- 400 a year: two in each robot, one at either end of its longest axis.
- Holds one end of a thin steel cover strip, 66 mm wide and 0.1 mm thick, flat on the end of the axis.
- Datum: the end of the body, on its centre line. Under the strip lies a tongue 12 mm long with two M4 threads, 6 mm in from the end and 20.6 mm either side of the centre line.
- The slider's cap runs over this place at the end of travel. It leaves 4.8 mm above the body's top, screw heads included, and 68 mm of width.
- Dusty air; the strip tugs lightly each time the slider passes.

Headroom decides this piece. An M4 button head is 2.2 mm high, so with 0.1 mm of strip and a 1.5 mm plate the stack is 3.8 mm, and the cap passes 1 mm above it.

The plate is as wide as the strip, 66 mm, so the strip's edges are held down too and not only the places under the screws. It is 12 mm long, like the tongue below. The corners have a 1.5 mm radius, and two 4.5 mm holes take the screws.

Stainless 304 needs no coating that could rub off onto the strip. A flat outline with two holes is a plain laser cut, with no bending.

CAD program (CadQuery, mm):

```python
"""X strip clamp. Its origin lies in the middle of its underside, on top of the strip and 6 mm in from the end of the body; x runs along the strip, z up."""

import cadquery as cq

CLEAR = {2: 2.4, 2.5: 2.9, 3: 3.4, 4: 4.5, 5: 5.5, 6: 6.6, 8: 9}
STRIP = 33
CLAMP_HOLES = 20.6
CLAMP = (12, 1.5)

clamp = (
    cq.Workplane("XY")
    .box(CLAMP[0], 2 * STRIP, CLAMP[1], centered=(True, True, False))
    .edges("|Z")
    .fillet(1.5)
    .faces(">Z")
    .workplane(origin=(0, 0, CLAMP[1]))
    .pushPoints([(0, CLAMP_HOLES), (0, -CLAMP_HOLES)])
    .hole(CLEAR[4])
)

result = clamp
```
